The last link but one of a 350 kg robot bends about the wrist and carries the tool-roll reducer. Datum: the wrist centre, with y along the bend axis and z toward the tool.

- Tool-roll reducer: face at z = 170 mm, 150 mm spigot, twelve M8 on 171 mm.
- At y = -70 to -83, an 85 mm bearing ring on the neck's stub; before it, from -57, a 90 × 10 seal.
- At y = +90, a detachable leg holds the bend reducer: six M16 at x ±82, z 150 and 122, and at x ±52, z 134; two 10 mm dowels at x ±28, z 122. The reducer's 205 mm case reaches in to y = +79.
- A shaft slants at 45° from y = -170 to z = 170. Its 58 mm sleeve enters from the y = -170 end, with 55 mm bevel gears. Their mesh must be visible.
- The neck's knuckle, with its plugs, sweeps a radius of 77 mm about y, and 88 beyond y = +28. Toward the cheek it narrows, from 70 at y = -38 to 53 at y = -54, where its stub begins.
- Peak torque 4,900 N m in bend and 2,450 in roll. Gears run in grease. 300 a year.

The neck has to end up between two supports, so this body has only one cheek of its own; the other leg is bolted on once the neck is in place. That joint is a flat face with two dowels. Its six M16, drawn to 106 kN, grip with about 6.9 kN m, against 4.9 at peak.

The block that these screws enter lies close to the bend reducer's case: its underside is cast 103 mm from the bend axis and the case reaches 102.5, and a sand casting can be out by more than that 0.5 mm. So the underside is milled to a radius of 104 mm about the bend axis, 13 mm deep from the joint face. That leaves 1.5 mm round the case and 2 mm before its end.

The rest follows the gears: a round cheek, a slanted tube and a bell for the tool-roll reducer. Ductile iron, sand cast round one core, makes these one hollow piece.

The tube is 76 mm outside, which leaves 9 mm round the sleeve's bore. That bore starts with a 62 mm mouth for a sealing cap. A flat beside the gears at that end has a window with a screwed cover. It lies on the side of the slanted gear away from the mesh, so it shows the contact marks on teeth that have turned round to it. The mesh itself is seen through the mouth, with the cap out: its near end lies 47 mm in and 20 mm off the shaft's axis, within the mouth's radius of 31.

The bell is 192 mm across, so the M8 threads sit in a 21 mm wall round the 150 mm seat. The joint face at y = +90 cuts that wall to 15 mm, and leaves 3.4 mm outside the two threads nearest to it, where the leg lies against it. The twelve screws grip with 12 × 24 × 0.15 × 0.0855 = 3.7 kN m. Each gear chamber has two grease plugs.

The part in build123d (millimetres):

```python
"""Wrist body."""

import functools
import math
from dataclasses import dataclass, replace
from build123d import *

PITCH = {4: 0.7, 6: 1, 8: 1.25, 10: 1.5, 12: 1.75, 16: 2, 24: 3, 30: 3.5}
UP = (Align.CENTER, Align.CENTER, Align.MIN)
HERE = Location()
FLIP = Rot(0, 180, 0)
NEAR = Rot(90, 0, 0)  # z toward -y
FAR = Rot(0, 0, 180) * NEAR  # z toward +y
REARWARD = Plane.YZ.location  # z toward +x


def lift(z):
    return Pos(0, 0, z)


def circle_of(count, diameter, start=0.0):
    turns = [math.radians(start + 360 * k / count) for k in range(count)]
    return tuple((diameter / 2 * math.cos(a), diameter / 2 * math.sin(a)) for a in turns)


class Placed:
    def on(self, place):
        return replace(self, at=place * self.at)

    def places(self, z=0.0):
        return [self.at * Pos(x, y, z) for x, y in self.points]


@dataclass(frozen=True, eq=False)
class Bolts(Placed):
    """A pattern of screws. The tapped piece lies under z = 0 of `at`; the heads bear at z = grip."""

    at: Location
    points: tuple
    d: int
    length: float
    grip: float
    through: float = 0  # thickness of a wall that is tapped right through
    fine: float = 0
    drilled: float = 0  # a grease way that runs on from the thread

    @property
    def pitch(self):
        return self.fine or PITCH[self.d]

    @property
    def core(self):
        return round(self.d - self.pitch + 0.001, 1)

    @property
    def thread_depth(self):
        return self.through or math.ceil(self.length - self.grip + 1.5 * self.pitch)

    @property
    def drill_depth(self):
        return self.through or self.drilled or math.ceil(self.thread_depth + 2 * self.pitch)


@dataclass(frozen=True, eq=False)
class Seat(Placed):
    """A stepped bore under z = 0 of `at`: (diameter, depth) from the mouth inward, with a lead-in."""

    at: Location
    steps: tuple
    lead: float = 1
    points: tuple = ((0, 0),)


@dataclass(frozen=True)
class Ring:
    """Catalogue sizes of a bearing, seal or washer."""

    name: str
    bore: float
    outside: float
    width: float
    grams: float

    @property
    def seat(self):
        return self.outside - PRESS

    @property
    def sliding_seat(self):
        return self.outside + SLIP / 2


@dataclass(frozen=True)
class Bevel:
    """Catalogue bevel gear; z runs from the apex of its pitch cone to the back of its hub."""

    module: float
    teeth: int
    cone: float
    face: float
    bore: float
    hub: float
    boss: float
    front: float
    back: float
    boss_length: float = 2
    lead: float = 0.3


@dataclass(frozen=True, eq=False)
class Reducer:
    """Two-stage cycloidal unit with its lip seal: the output face is z = 0, the input lies toward +z."""

    name: str
    ratio: float
    flange: float
    body: float
    carrier: float
    pilot: float
    bore: float
    flange_from: float
    flange_to: float
    case_end: float
    length: float
    case_bolts: Bolts
    output_bolts: Bolts
    kilos: tuple
    end_float: float = 0  # of the carrier, each way, in a set that has no main bearings


PRESS = 0.02  # a shaft over its bore
SLIP = 0.04  # a spigot under its bore
DRAFT = 1.5
EDGE_BREAK = 0.5  # on machined edges that a hand meets; the fettler breaks those that no cutter reaches
SHIM = 1  # as drawn; each is picked from 0.5 to 1.5, in steps of 0.05, to set a bevel mesh or a taper bearing's preload
FLANGE_DISTANCE = 250
BALL_6912 = Ring("sealed deep groove ball bearing 6912-2RS C3", 60, 85, 13, 195)
SEAL_65 = Ring("rotary shaft seal with dust lip, nbr", 65, 90, 10, 60)
END_COVER = Ring("sealing cap VK, nbr", 0, 62, 8, 25)
PLUG = Bolts(HERE, ((0, 0),), 10, 8, 0, fine=1)  # DIN 908 grease plug
HOME_HOLE = Seat(HERE, ((8, 10),), 0)  # a gauge enters one on each side of a joint when that axis stands at zero
B_REDUCER = Reducer("cycloidal reducer, size 200, 90:1, 1960 N m", 90, 256, 205, 172, 104, 56, 40, 60, 68, 76,
                    Bolts(lift(40), circle_of(12, 232), 10, 40, 20, through=25), Bolts(HERE, circle_of(12, 138, 15), 12, 80, 62), (7, 11, 1))  # its case screws bear on its steel flange and grip with 7900 N m, its output screws with 6800
T_REDUCER = Reducer("cycloidal reducer, size 100, 56:1, 980 N m", 56, 190, 150, 130, 60, 36, 4, 48, 60, 60,
                    Bolts(lift(48) * FLIP, circle_of(12, 171, 15), 8, 30, 18), Bolts(FLIP, circle_of(8, 100, 22.5), 12, 30, 11), (5, 5.5, 0.5))  # its output screws grip with 3300 N m
ANGLE_BEVEL = Bevel(2.5, 20, 22.5, 14, 20, 34, 28, 48, 72)
KNUCKLE_FACE = 75
STUB_ROOT = 70
CHEEK_FACE, CHEEK_R = 57, 54
SLANT_APEX = 170
PLUG_BOSS_D = 22
SLANT = Pos(0, -SLANT_APEX, 0) * Rot(-45, 0, 0)
SLANT_LENGTH = SLANT_APEX * math.sqrt(2)
SLEEVE_D = 58
SLEEVE_START = ANGLE_BEVEL.back + SHIM
SLANT_SEAT = Seat(SLANT * FLIP, ((END_COVER.outside, END_COVER.width), (61, SLEEVE_START + 5), (SLEEVE_D, 140)))
SLEEVE_SCREW = Bolts(SLANT * lift(146) * REARWARD * lift(38), ((0, 0),), 6, 10, -1, through=9)  # its tip locks the sleeve
WINDOW = SLANT * lift(56) * NEAR * lift(46)
WINDOW_D = 106
WINDOW_BOLTS = Bolts(HERE, circle_of(4, 88, 45), 6, 12, 3)
CHEEK_DEPTH = STUB_ROOT + BALL_6912.width - CHEEK_FACE
CHEEK_SEAT = Seat(FAR * lift(-CHEEK_FACE), ((SEAL_65.outside, SEAL_65.width), (BALL_6912.seat, CHEEK_DEPTH), (76, CHEEK_DEPTH + 3)))
FLANGE_THICKNESS = 32
T_DRIVE = lift(FLANGE_DISTANCE - FLANGE_THICKNESS) * FLIP
T_FACE = FLANGE_DISTANCE - FLANGE_THICKNESS - T_REDUCER.flange_to
T_CASE_SEAT = Seat(lift(T_FACE), ((T_REDUCER.body, 14),))
BEND_FACE = KNUCKLE_FACE + B_REDUCER.flange_from
BEND_THICKNESS = B_REDUCER.case_bolts.through
BEND_JOINT = FAR * lift(BEND_FACE - BEND_THICKNESS)
SIDE_BLOCK = [(0, 103, 0), (98, 106, 15), (98, 165, 15), (0, 168, 0), (-98, 165, 15), (-98, 106, 15)]
LEG_BOLTS = Bolts(HERE, tuple((way * x, z) for x, z in ((82, 150), (82, 122), (52, 134)) for way in (1, -1)), 16, 50, BEND_THICKNESS)  # they grip with 6900 N m
LEG_DOWELS = Seat(HERE, ((10, 14),), 0, ((28, 122), (-28, 122)))
BEND_RELIEF = Seat(BEND_JOINT, ((B_REDUCER.body + 3, 13),), 0)  # milled into the block's underside, to clear the bend reducer's case
BODY_PLUGS = [replace(PLUG, at=Pos(0, y, z) * Rot(0, turn, 0) * lift(x), drilled=way) for x, y, z, way in ((94, -38, 145, 74), (57, -112, 0, 28)) for turn in (90, -90)]
BODY_HOMES = [HOME_HOLE.on(Pos(x, y, z) * REARWARD) for x, y, z in ((54, -93, 0), (96, 0, 158))]  # for B, and for T with the flange's pin hole


def broken(profile):
    """The corners of a profile; one that is given as (r, z, c) is chamfered by c."""
    points = []
    for k, (r, z, *size) in enumerate(profile):
        if not size:
            points.append((r, z))
            continue
        for other in (profile[k - 1], profile[(k + 1) % len(profile)]):
            share = size[0] / math.dist((r, z), other[:2])
            points.append((r + (other[0] - r) * share, z + (other[1] - z) * share))
    return points


def turned(profile, at=HERE, mode=Mode.ADD):
    """Revolves a profile of (r, z) about the z axis of `at`."""
    with BuildSketch(Plane.XZ) as section:
        Polygon(*broken(profile), align=None)
    revolve(at * section.sketch, Axis(at.position, Plane(at).z_dir), mode=mode)


def barrel(diameter, start, end, at=HERE, mode=Mode.ADD):
    with Locations(at * lift(start)):
        Cylinder(diameter / 2, end - start, align=UP, mode=mode)


def boss(diameter, start, end, at=HERE, edge=0.0, mode=Mode.ADD):
    """A round boss with draft, widest at its start, with a rounded rim."""
    with BuildPart() as cone:
        Cone(diameter / 2, diameter / 2 - (end - start) * math.tan(math.radians(DRAFT)), end - start, align=UP)
        if edge:
            fillet(cone.faces().sort_by(Axis.Z)[-1].edges(), edge)
    add(at * lift(start) * cone.part, mode=mode)


def outline(corners):
    """A face through corners of (x, y, radius)."""
    with BuildSketch() as sketch:
        Polygon(*[corner[:2] for corner in corners], align=None)
        for x, y, radius in corners:
            if radius:
                fillet(sketch.vertices().sort_by_distance((x, y, 0))[0], radius)
    return sketch.sketch


def stepped_hole(steps, lead=0.0):
    """What a stepped hole takes away under z = 0: (diameter, depth) from the mouth inward."""
    profile, top = [(0, 0)] + [(steps[0][0] / 2 + lead, 0)] * bool(lead), lead
    for diameter, depth in steps:
        if depth > top:
            profile += [(diameter / 2, -top), (diameter / 2, -depth)]
            top = depth
    with BuildPart() as hole:
        turned(profile + [(0, -top)])
    return hole.part


def copies(shape, places):
    return [place * shape for place in places]


def tapped(*patterns, lead=0.0):
    add([hole for bolts in patterns for hole in copies(stepped_hole([(bolts.d, bolts.thread_depth), (bolts.core, bolts.drill_depth)], lead), bolts.places())], mode=Mode.SUBTRACT)


def bored(*seats):
    add([hole for seat in seats for hole in copies(stepped_hole(seat.steps, seat.lead), seat.places())], mode=Mode.SUBTRACT)


def faced(length, width, at, height=20):
    """Cuts a flat at z = 0 of `at`."""
    with Locations(at):
        Box(length, width, height, align=UP, mode=Mode.SUBTRACT)


def flats(part, at):
    """The faces of a piece that lie at z = 0 of `at` and look along its z, the largest first."""
    plane = Plane(at)
    level = [face for face in part.faces().filter_by(GeomType.PLANE) if face.normal_at().dot(plane.z_dir) > 0.9999 and abs((face.center() - plane.origin).dot(plane.z_dir)) < 0.01]
    return sorted(level, key=lambda face: -face.area)


def rim_of(part, at):
    """The outline of the face that lies round `at`, or nearest to it."""
    return min(flats(part, at), key=lambda face: round(Face(face.outer_wire()).distance_to(at.position))).outer_wire()


def break_edges(builder, *places):
    """Chamfers the outline of the machined face at each place."""
    for at in places:
        chamfer(rim_of(builder.part, at).edges(), EDGE_BREAK)


@functools.cache
def wrist_body_skin():
    with BuildPart() as skin:
        turned([(0, 82), (16, 86), (96, 143, 3), (96, T_FACE), (0, T_FACE)])
        turned([(0, 0), (38, 0), (38, 196), (0, 196)], SLANT)
        turned([(0, CHEEK_FACE), (CHEEK_R, CHEEK_FACE), (CHEEK_R, 126, 8), (34, 152), (0, 158)], NEAR)
        turned([(0, -70), (30, -66), (WINDOW_D / 2, -24), (WINDOW_D / 2, 0), (0, 0)], WINDOW)
        with BuildSketch(Plane(BEND_JOINT)) as block:
            add(outline(SIDE_BLOCK))
        with BuildSketch(Plane(BEND_JOINT * lift(-40))):
            add(block.sketch_local)
        with BuildSketch(Plane(BEND_JOINT * lift(-70))):
            add(outline([(0.64 * x, 120 + 0.5 * (z - 100), r / 2) for x, z, r in SIDE_BLOCK]))
        loft(ruled=True)
        for plug in BODY_PLUGS:
            boss(PLUG_BOSS_D, -24, 0, plug.at, 2)
    return skin.part


@functools.cache
def wrist_body_room():
    """The gear chambers at both ends of the slanted shaft"""
    with BuildPart() as room:
        turned([(0, -40), (36, -40), (36, 0), (27, 0), (27, 134), (30, 139), (30, SLANT_LENGTH), (0, SLANT_LENGTH)], SLANT)
        barrel(62, 30, 142, NEAR)
        barrel(46, -40, 30, WINDOW * Pos(0, -10))
        turned([(0, 91), (11, 91), (19, 95), (32, 106), (32, 122), (50, 150), (70, T_FACE - 11), (70, T_FACE + 40), (0, T_FACE + 40)])
    return room.part


with BuildPart() as body:
    add(wrist_body_skin())
    add(wrist_body_room(), mode=Mode.SUBTRACT)
    faced(200, 2 * FLANGE_DISTANCE, BEND_JOINT)
    break_edges(body, T_CASE_SEAT.at, WINDOW)
    bored(T_CASE_SEAT, CHEEK_SEAT, SLANT_SEAT, LEG_DOWELS.on(BEND_JOINT), BEND_RELIEF, *BODY_HOMES)
    tapped(T_REDUCER.case_bolts.on(T_DRIVE), LEG_BOLTS.on(BEND_JOINT), WINDOW_BOLTS.on(WINDOW), SLEEVE_SCREW, *BODY_PLUGS)

result = body.part
```
